Standing out sideways from a robot's aluminium forearm, this part stops the arm before its linkage folds flat, and its free end also carries the cables. From the floor of a round recess in the forearm, Ø128 × 5 deep with a 26 mm wall behind it that may be tapped, a rubber sleeve of 60 bore, 80 outside and 184 length must sit between 56 and 240 mm out; the linkage presses on the sleeve between 197 and 240 mm with up to 27 kN, and a cable clip needs a flat end at 280 mm with an M6 thread 20 mm off the axis. It works in a dusty hall, and the yearly need is 200.

This is a cantilever, so bending sets its sizes. The load acts about 162 mm beyond the sleeve's inner end, where the Ø61 shank bears 27,000 · 162 / (π · 61³ / 32) = 196 MPa. Ductile iron takes that for a rare event.

Toward the root the shank grows to Ø70, with a 5 mm radius into the flange. The step also locates the sleeve, which is stretched by 1 mm over the shank and so holds itself.

The 16 mm flange fits the recess with 0.12 mm of play, and six M12 screws on a 100 mm circle clamp it to the wall.

The finished post weighs about 7 kg, while a bar that holds its flange would weigh over 25. A sand-cast blank, turned all over, saves that cutting. The end is faced and tapped M6 for the clip.

The model, in OpenSCAD:

```openscad
// Stop post. At the drive's peak torque the rocker presses on it with 27 kN, and the shank bears 200 MPa.

$fn = 192;
eps = 0.01;

LEAD = 0.8;
PLAY = 0.12;
TRUNK_CLIP = 30;
CLIP_TAB = 10;
POST_AT = [275, 60, 5];
POST_D = 61;
POST_END = 340;
POST_FLANGE = 128;
POST_ROOT = 70;
STOP_SLEEVE_Y = 116;

// a circle of screws
BOLTS_N = 6;
BOLTS_R = 50;
BOLTS_GRIP = 16;
BOLTS_CLEAR = 13.5;  // M12

// the clip's screw, M6
SCREW_D = 6;
SCREW_PITCH = 1;
SCREW_TAP_DRILL = 5;
SCREW_THREAD = 12;

POST_LONG = POST_END - POST_AT.y;
POST_STEP = STOP_SLEEVE_Y - POST_AT.y;

// An inner corner at radius x and height z, rounded by r.
function rounded(x, z, r, steps = 24) =
    [for (k = [0 : steps]) let (a = 270 - 90 * k / steps) [x + r + r * cos(a), z + r + r * sin(a)]];

// An outer corner at radius x, chamfered by c: the lower edge of a rim, then the upper.
function chamfered_low(x, z, c) = [[x - c, z], [x, z + c]];
function chamfered_top(x, z, c) = [[x, z - c], [x - c, z]];

module blank() {
    flange = (POST_FLANGE - PLAY) / 2;
    rotate_extrude()
        polygon(concat(
            [[0, 0]],
            chamfered_low(flange, 0, LEAD),
            chamfered_top(flange, BOLTS_GRIP, 1),
            rounded(POST_ROOT / 2, BOLTS_GRIP, 5),
            chamfered_top(POST_ROOT / 2, POST_STEP, 0.5),
            rounded(POST_D / 2, POST_STEP, 1),
            chamfered_top(POST_D / 2, POST_LONG, 1.5),
            [[5.8 / 2, POST_LONG], [0, POST_LONG - 5]]
        ));
}

// A tapped hole down from z = 0, with its tap drill's point.
module tapped(d, core, thread, pitch) {
    deep = thread + ceil(3 * pitch);
    rotate_extrude()
        polygon([
            [0, 1], [0, -deep - 0.3 * core], [core / 2, -deep],
            [core / 2, -thread], [d / 2, -thread], [d / 2, 1]
        ]);
}

difference() {
    blank();

    for (k = [0 : BOLTS_N - 1])
        rotate([0, 0, 360 * k / BOLTS_N])
            translate([BOLTS_R, 0, -eps])
                cylinder(d = BOLTS_CLEAR, h = BOLTS_GRIP + 2 * eps);

    translate([0, POST_AT.z - TRUNK_CLIP / 2 - CLIP_TAB, POST_LONG])
        tapped(SCREW_D, SCREW_TAP_DRILL, SCREW_THREAD, SCREW_PITCH);
}
```
